The whole upper body of a towing vehicle for hospitals, wiped daily, has to be one removable shell that stands on a frame 400 mm wide and 1,152 long, whose rails end 94 mm above the floor, and stays under 235 mm so that carts pass over it. From the vehicle's middle at floor level, nose forward, it is held on 8 mm spigots 226 mm up at ±170 across and ±336 along, and on leaning tabs at both ends, by M5 screws at ±174 that pass the shell's outside 107 up and 3 mm of rubber behind it; 46 mm pin collars rise to 229 mm at ±158 across, 10 ahead, a sensor looks up 94 behind, and a plate 9 mm below the deck bears any foot. A laser scanner looks ahead from 530 mm forward and 128 up, over at least ±50°; two service controls sit in the right side, 142 behind and 185 up, the tail carries four 22 mm controls and the nose a stop button sunk in a cup of 34 mm bore, a 12 mm data link and two lamps under screwed-on lenses; 30 a year.

A shell this large and this rare wants a cheap tool, so I vacuum form it from ABS, with a mean wall of 3 mm. The sheet stretches to about 1.7 times the area that it covers, so it starts 5 mm thick, and the corners come out thinner than 3 mm. A hollow tool makes the outside exact. Draft is built into the looks: sides lean 2°, end faces 15°, and nose and tail slope at 11° into 60 mm brows that wipe clean.

Forming makes no openings, so they are routed or drilled afterwards. The collars get 52 mm holes, 3 mm free all round. The scanner gets an open slot of 108 by 40 mm, since a pane would disturb its beam; from 41 mm behind, it sees about ±52°.

ABS grows with warmth, so the shell floats: 11 mm holes on the 8 mm spigots allow 1.5 mm each way. Each of these screws sits in a 4 mm dimple, and its head stays below the 230 mm deck. A shallow scoop in the tail gives the four controls a flat seat, and the knob stays below deck height too.

The model, in build123d:

```python
"""Cover."""

import functools
import math
from build123d import *

WIDTH, LENGTH, HEIGHT = 400, 1200, 230
SIDES = (1, -1)
CLEAR = {3: 3.4, 4: 4.5, 5: 5.5, 6: 6.6, 8: 9}  # ISO 273 medium


def sin(angle):
    return math.sin(math.radians(angle))


def cos(angle):
    return math.cos(math.radians(angle))


def tan(angle):
    return math.tan(math.radians(angle))


def corners(x, y, centre=(0, 0)):
    return [(centre[0] + a * x, centre[1] + b * y) for a in SIDES for b in SIDES]


def pair(x, y=0):
    return [(s * x, y) for s in SIDES]


COVER_T, COVER_Z = 3, 95
COVER_HALF_W, COVER_HALF_L, DECK_HALF_L = 197, 580, 350
SIDE_DRAFT, END_LEAN, SLOPE = 2, 15, 11
BROW_R, CREASE_R, EDGE_R = 60, 40, 8
SCOOP_Y, SCOOP_HALF_W, SCOOP_ANGLE, SCOOP_TAPER, SCOOP_BANK = -365, 145, 13.5, 21, 30
PIN_HOLE_D, CART_EYE_D, CART_EYE_Y = 52, 20, 94
DECK_SCREW_X = 170
DECK_SCREW_Y = 336
DECK_HOLE_D = 11
DIMPLE_D = 18
DIMPLE_DEPTH = 4
WINDOW_W, WINDOW_H, WINDOW_R, WINDOW_V = 108, 40, 3.5, 35  # an open slot; V: up along the end face from the rim
END_SCREW_X = 174
END_SCREW_V = 12
END_HOLE_D = 8
STOP_AT = (-110, 32)
CUP_BORE = 34
SERVICE_Y, SERVICE_Z, SERVICE_OPENING = 142, 185, (104, 48, 6)  # in the right flank, below a cart's shelf
LINK_AT, LINK_D = (113, 26), 12
BUTTON_PITCH, BUTTON_V, BUTTON_D, MAIN_SWITCH_AT = 30, 35, 22, (18, 77)  # V: down the tail's scoop
PANEL_PLAY = 0.2
LENS_X = 155
LENS_V = 51
LENS_TAIL = 32
LENS_MARGIN = 6
LAMP_ANGLE, LAMP_HOLE_D = 50, 20
BROW_TURN = 90 - END_LEAN - SLOPE
BROW_V = (HEIGHT - COVER_Z - (COVER_HALF_L - DECK_HALF_L) * tan(SLOPE)) * cos(SLOPE) / sin(BROW_TURN) - BROW_R * tan(BROW_TURN / 2)
FRONT = Plane((0, -COVER_HALF_L, COVER_Z), (1, 0, 0), (0, -cos(END_LEAN), sin(END_LEAN))).location
SCOOP_Z = HEIGHT + (SCOOP_Y + DECK_HALF_L) * tan(SLOPE)
TAIL = Plane((0, -SCOOP_Y, SCOOP_Z), (1, 0, 0), (0, sin(SCOOP_ANGLE), cos(SCOOP_ANGLE))).location
FLANK_AT = Plane(((SERVICE_Z - COVER_Z) * tan(SIDE_DRAFT) - COVER_HALF_W, SERVICE_Y, SERVICE_Z), (0, -1, 0), (-1, 0, 0)).location
LAMPS = [FRONT * Pos(s * LENS_X, BROW_V, -BROW_R) * Rot(END_LEAN - LAMP_ANGLE, 0, 0) * Pos(0, 0, BROW_R - COVER_T) for s in SIDES]
JACK_X = 158
JACK_Y = -10
UP = (Align.CENTER, Align.CENTER, Align.MIN)


@functools.cache
def cover_form(wall, below=0):
    """The cover as a solid, less a wall all round, carried on below its rim."""
    low, top = COVER_Z - below, HEIGHT - wall
    end = COVER_HALF_L - wall / cos(END_LEAN) + below * tan(END_LEAN)
    crease = DECK_HALF_L - wall * tan(SLOPE / 2)
    brow_y = (end - (top - low + crease * tan(SLOPE)) * tan(END_LEAN)) / (1 - tan(SLOPE) * tan(END_LEAN))
    brow_z = top - (brow_y - crease) * tan(SLOPE)
    foot = COVER_HALF_W - wall / cos(SIDE_DRAFT) + below * tan(SIDE_DRAFT)
    head = foot - HEIGHT * tan(SIDE_DRAFT)
    scoops = [Plane((0, s * SCOOP_Y, SCOOP_Z), (s, 0, 0), (0, -s * sin(SCOOP_ANGLE), cos(SCOOP_ANGLE))).offset(-wall) for s in SIDES]
    with BuildPart() as form:
        with BuildSketch(Plane.YZ) as side:
            Polygon((-end, low), (end, low), (brow_y, brow_z), (crease, top), (-crease, top), (-brow_y, brow_z), align=None)
            fillet(side.vertices().group_by(Axis.Y)[1], BROW_R - wall)
            fillet(side.vertices().group_by(Axis.Y)[-1], CREASE_R - wall)
        extrude(amount=WIDTH, both=True)
        with BuildSketch(Plane.XZ):
            Polygon((-foot, low), (foot, low), (head, low + HEIGHT), (-head, low + HEIGHT), align=None)
        extrude(amount=LENGTH, both=True, mode=Mode.INTERSECT)
        flanks = form.faces().sort_by(Axis.X)
        fillet([e for f in (flanks[0], flanks[-1]) for e in f.edges() if e.center().Z > low + 1], EDGE_R - wall)
        for scoop in scoops:  # between the cheeks of nose and tail
            for rise in (0, 12):
                wide = SCOOP_HALF_W + (wall * tan(SCOOP_BANK / 2) + rise / tan(SCOOP_BANK)) / cos(SCOOP_TAPER)
                with BuildSketch(scoop.offset(rise)):
                    Polygon(*[(s * (wide + v * tan(SCOOP_TAPER)), v) for s, v in ((-1, -220), (1, -220), (1, 8), (-1, 8))], align=None)
            loft(mode=Mode.SUBTRACT)
        floor = DIMPLE_D / 2 + wall * tan(45 / 2)
        with Locations([(x, y, top - DIMPLE_DEPTH) for x, y in corners(DECK_SCREW_X, DECK_SCREW_Y)]):  # the deck screws lie flush
            Cone(floor, floor + 2 * DIMPLE_DEPTH, 2 * DIMPLE_DEPTH, align=UP, mode=Mode.SUBTRACT)
    return form.part


END_SCREWS = [Rot(0, 0, turn) * FRONT * Pos(x, v) for turn in (0, 180) for x, v in pair(END_SCREW_X, END_SCREW_V)]  # two at the nose, then two at the tail
BUTTONS = [TAIL * Pos(k * BUTTON_PITCH, BUTTON_V) for k in (-1, 0, 1)]
LENSES = [FRONT * Pos(x, v) for x, v in pair(LENS_X, LENS_V + LENS_MARGIN)]
LENS_HOLES = [Location(), Pos(0, BROW_V - LENS_V - LENS_MARGIN, -BROW_R) * Rot(-BROW_TURN, 0, 0) * Pos(0, LENS_TAIL - LENS_MARGIN, BROW_R)]
LENS_SCREWS = [lens * hole for hole in LENS_HOLES for lens in LENSES]
COVER_HOLES = [
    *[(Pos(x, y, HEIGHT - DIMPLE_DEPTH), DECK_HOLE_D) for x, y in corners(DECK_SCREW_X, DECK_SCREW_Y)],
    *[(place, END_HOLE_D) for place in END_SCREWS],
    *[(place, BUTTON_D + PANEL_PLAY) for place in (*BUTTONS, TAIL * Pos(*MAIN_SWITCH_AT))],
    *[(place, CLEAR[3]) for place in LENS_SCREWS],
    *[(place * Pos(0, 0, COVER_T), LAMP_HOLE_D) for place in LAMPS],
    (FRONT * Pos(*LINK_AT), LINK_D + PANEL_PLAY),
]

with BuildPart() as cover:
    add(cover_form(0))
    add(cover_form(COVER_T, 5), mode=Mode.SUBTRACT)
    with BuildSketch(Plane.XY.offset(HEIGHT)):
        with Locations(pair(JACK_X, JACK_Y)):
            Circle(PIN_HOLE_D / 2)
        with Locations((0, CART_EYE_Y)):
            Circle(CART_EYE_D / 2)
    extrude(amount=-COVER_T - 1, mode=Mode.SUBTRACT)
    with BuildSketch(Plane(FRONT)):
        with Locations((0, WINDOW_V)):
            RectangleRounded(WINDOW_W, WINDOW_H, WINDOW_R)
        with Locations(STOP_AT):
            Circle(CUP_BORE / 2)
    with BuildSketch(Plane(FLANK_AT)):
        RectangleRounded(*SERVICE_OPENING)
    extrude(amount=2 * COVER_T, both=True, mode=Mode.SUBTRACT)
    for place, diameter in COVER_HOLES:
        with Locations(place):
            Cylinder(diameter / 2, 4 * COVER_T, mode=Mode.SUBTRACT)

result = cover.part
```
